A robot's gripper rolls about its long axis on two bearings at the front of its gear case. Design the housing that holds these bearings and covers the gears behind them.

Datum: roll axis, and the rear face that meets a flat plate. x points across the case, y along its other side.

- It continues the case's outline: x from −45 to 29 mm, y ±32 mm.
- Bearings: two 6808 (40 × 52 × 7 mm) with a 10 mm spacer between the inner rings; the stack runs from 10 to 34 mm ahead of the datum. A flat retainer closes the front.
- Gear on the axis: 47 mm over the teeth, up to 7.5 mm ahead.
- Pinion at x = −31: 19 mm over the teeth; its shaft ends at 10 mm.
- Two 3 mm dowels at (−15, ±27.5) stand 9 mm out of the plate and fix the gear centres.
- The case has M4 threads at (22, ±26) and (−26, ±26).
- An 8 kg load hangs 241 mm ahead of the datum.

Yearly need: 100.

The load's lever is long against the 17 mm between bearing centres: 78 N × 210 / 17 puts about 1 kN on the rear bearing and a little more on the front one. Both therefore sit in one 52 mm bore, cut in a single pass so that they line up. It is 24.1 mm deep for a 24 mm stack. A 49 mm hole behind it leaves a shoulder for the rear outer ring and clears the gear by 1 mm all round.

The pinion gets a round-ended pocket 22 mm wide and 11 mm deep, 1.5 mm clear of its teeth and open to the gear.

The dowel holes are reamed to 3.03 mm and 10 mm deep, so the housing slides onto both pins while the gear centres stay fixed. Four 4.5 mm holes let long screws pass through to the case. A second pocket opens to the front on the pinion's side.

I mill it from a 6061-T6 block. The thinnest wall beside the bearings is 3 mm.

The model, in CadQuery:

```python
"""Roll housing. z runs forward along the roll axis; the rear face, the brief's datum, stands at z = 89."""

from math import radians, tan
import cadquery as cq

CASE_IN = 29
CASE_OUT = 103
CASE_R = 32
ROLL_Z = 58
ROLL_MODULE = 1
ROLL_TEETH = (17, 45)
ROLL_A = ROLL_MODULE * sum(ROLL_TEETH) / 2
NOSE_FROM = 89
JOURNAL_FROM = 99
NOSE_TO = 123
NOSE_SCREWS = [(x, y) for x in (22, -26) for y in (-26, 26)]
NOSE_DOWELS = [(-15, -27.5), (-15, 27.5)]  # fix the centres of the roll's spur pair
DOWEL_PLAY = 0.03
CLEAR = {2: 2.4, 2.5: 2.9, 3: 3.4, 4: 4.5, 5: 5.5, 6: 6.6, 8: 9}


def box(x0, x1, y0, y1, z0, z1, r):
    """A block between coordinates, its upright edges rounded."""
    return (
        cq.Workplane("XY", origin=(x0, y0, z0))
        .box(x1 - x0, y1 - y0, z1 - z0, centered=False)
        .edges("|Z")
        .fillet(r)
    )


def reamed(d, depth):
    """The tool for a reamed blind hole that runs up from the origin."""
    drill = round(d - 0.2, 1)
    bottom = depth + 1
    return (
        cq.Workplane("XZ")
        .polyline([
            (0, 0),
            (d / 2, 0),
            (d / 2, depth),
            (drill / 2, depth),
            (drill / 2, bottom),
            (0, bottom + drill / 2 / tan(radians(70))),
        ])
        .close()
        .revolve(360, (0, 0), (0, 1))
    )


housing = box(ROLL_Z - CASE_OUT, ROLL_Z - CASE_IN, -CASE_R, CASE_R, NOSE_FROM, NOSE_TO, 1)

# two 6808 bearings
housing = (
    housing.faces(">Z")
    .workplane(origin=(0, 0, NOSE_TO))
    .cboreHole(49, 52, NOSE_TO - JOURNAL_FROM + 0.1)
    .faces(">Z")
    .edges(cq.selectors.RadiusNthSelector(-1))
    .chamfer(0.5)
)

# pinion
pinion = (
    cq.Workplane("XY", origin=(-(ROLL_A + 11) / 2, 0, NOSE_FROM))
    .slot2D(ROLL_A + 11, 22)
    .extrude(JOURNAL_FROM + 1 - NOSE_FROM)
)
housing = housing.cut(pinion)
housing = housing.cut(box(-42, -30, -19, 19, JOURNAL_FROM + 4, NOSE_TO, 5.5))

housing = (
    housing.faces(">Z")
    .workplane(origin=(0, 0, NOSE_TO))
    .pushPoints(NOSE_SCREWS)
    .hole(CLEAR[4])
)

dowel = reamed(3 + DOWEL_PLAY, 10)
for x, y in NOSE_DOWELS:
    housing = housing.cut(dowel.translate((x, y, NOSE_FROM)))

result = housing
```
